The front of our pushing robot rolls on two ball castors, each hung from the inner face of an upright steel cheek. I need the bracket in between: two a year, the same for left and right.

Take the cheek's face and the castor's seat as datums. The castor's centre is 39.5 mm from the cheek. Its flange is 62 across and seats from below, with three holes for M4 on a 50 circle. A cup 36 across rises 19.7 above the seat. The cheek has two 6.6 holes, 18.2 above the seat and 20 ahead of and behind the centre.

A sloping plate closes the space above: 46 over the seat at the castor's centre, falling forwards at 30°, with a weld along the cheek. At worst one castor pushes up with 860 N. Castors wear, so they must change quickly.

One bent angle in 5 mm S235 links the upright cheek to the level castor. It is laser cut, bent, then drilled and tapped, so every screw goes in from outside and no nut hides under the slope.

The foot is 73 × 66, just larger than the 62 flange, with a 37 hole for the cup and three M4 threads. Its free corners are rounded to 20.

The load bends the upright most at its two M6 threads: 860 × 39.5 = 34,000 Nmm on 54 mm of remaining width, or 151 MPa against 235.

The upright is 27 high. With square corners its front top edge would just touch the sloping plate, which is down to 26.9 there. So the corner is clipped along the same 30°, which leaves about 5 mm for the weld. Both corners are clipped, and the bracket fits either side.

The part in FreeCAD (millimetres):

```python
"""Castor bracket. Its back lies against the cheek, on x = 0; the castor seats on z = 0."""

import math
import FreeCAD as App
import Part
from FreeCAD import Vector

SIDES = (-1, 1)
PLATE_T = 5
BAR = 25
ARM_X = 420
SLOPE = 30
WEDGE_T = 3
WEDGE_HALF = ARM_X - BAR / 2
CASTOR_X = 365
CASTOR_OUT = 9.8
CASTOR_CUP = 36
CASTOR_PCD = 50
BRACKET_X, BRACKET_W, BRACKET_H, BRACKET_FOOT, BRACKET_R, BRACKET_TOE_R = WEDGE_HALF - WEDGE_T, 66, 27, 73, 5, 20
BRACKET_BOLT_Y, BRACKET_BOLT_Z = 20, 28
BRACKET_CLIP = 10  # its top corners follow the slope, clear of the sloping plate and of its weld along the cheek


def mirrored(half):
    """A closed outline from its right half."""
    points = [*half, *[(-u, v) for u, v in reversed(half)]]
    return [*points, points[0]]


def bent_section(t, r, foot, height):
    """An angle bent from plate: the upright stands on x = 0, the foot lies on y = 0 and points to +x."""
    c = r + t  # both bends share the centre (c, c)
    inner = c - r * math.sqrt(0.5)
    outer = c - c * math.sqrt(0.5)
    edges = [
        Part.LineSegment(Vector(c, 0, 0), Vector(foot, 0, 0)),
        Part.LineSegment(Vector(foot, 0, 0), Vector(foot, t, 0)),
        Part.LineSegment(Vector(foot, t, 0), Vector(c, t, 0)),
        Part.Arc(Vector(c, t, 0), Vector(inner, inner, 0), Vector(t, c, 0)),
        Part.LineSegment(Vector(t, c, 0), Vector(t, height, 0)),
        Part.LineSegment(Vector(t, height, 0), Vector(0, height, 0)),
        Part.LineSegment(Vector(0, height, 0), Vector(0, c, 0)),
        Part.Arc(Vector(0, c, 0), Vector(outer, outer, 0), Vector(c, 0, 0)),
    ]
    return Part.Face(Part.Wire([e.toShape() for e in edges]))


def castor_circle():
    angles = [math.radians(a) for a in (0, 120, 240)]
    return [(CASTOR_PCD / 2 * math.cos(a), CASTOR_PCD / 2 * math.sin(a)) for a in angles]


SLOPE_TAN = math.tan(math.radians(SLOPE))


def bracket_foot():
    """The castor bracket as seen from above, with the cup's hole."""
    x, y, r = BRACKET_FOOT, BRACKET_W / 2, BRACKET_TOE_R
    d = r * (1 - math.sqrt(0.5))
    edges = [
        Part.LineSegment(Vector(0, -y, 0), Vector(x - r, -y, 0)),
        Part.Arc(Vector(x - r, -y, 0), Vector(x - d, -y + d, 0), Vector(x, -y + r, 0)),
        Part.LineSegment(Vector(x, -y + r, 0), Vector(x, y - r, 0)),
        Part.Arc(Vector(x, y - r, 0), Vector(x - d, y - d, 0), Vector(x - r, y, 0)),
        Part.LineSegment(Vector(x - r, y, 0), Vector(0, y, 0)),
        Part.LineSegment(Vector(0, y, 0), Vector(0, -y, 0)),
    ]
    foot = Part.Face(Part.Wire([e.toShape() for e in edges]))
    cup = Part.Circle(Vector(BRACKET_X - CASTOR_X, 0, 0), Vector(0, 0, 1), (CASTOR_CUP + 1) / 2)
    return foot.cut(Part.Face(Part.Wire(cup.toShape()))).Faces[0]


def bracket_back():
    """The castor bracket's upright, from the castor's seat up; both corners are clipped, so that it fits either side."""
    half = BRACKET_W / 2
    outline = mirrored([(half, 0), (half, BRACKET_H - BRACKET_CLIP * SLOPE_TAN), (half - BRACKET_CLIP, BRACKET_H)])
    return Part.Face(Part.makePolygon([Vector(0, y, z) for y, z in outline]))


section = bent_section(PLATE_T, BRACKET_R, BRACKET_FOOT, BRACKET_H).rotated(Vector(0, 0, 0), Vector(1, 0, 0), 90)
bracket = section.translated(Vector(0, -BRACKET_W / 2, 0)).extrude(Vector(0, BRACKET_W, 0))
bracket = bracket.common(bracket_foot().extrude(Vector(0, 0, BRACKET_H)))
bracket = bracket.common(bracket_back().extrude(Vector(BRACKET_FOOT, 0, 0)))

holes = []
for x, y in castor_circle():
    holes.append(Part.makeCylinder(4 / 2, PLATE_T + 2, Vector(BRACKET_X - CASTOR_X + x, y, -1)))  # M4
for s in SIDES:
    holes.append(Part.makeCylinder(6 / 2, PLATE_T + 2, Vector(-1, s * BRACKET_BOLT_Y, BRACKET_BOLT_Z - CASTOR_OUT), Vector(1, 0, 0)))  # M6

result = bracket.cut(holes).removeSplitter()
Part.show(result)
```
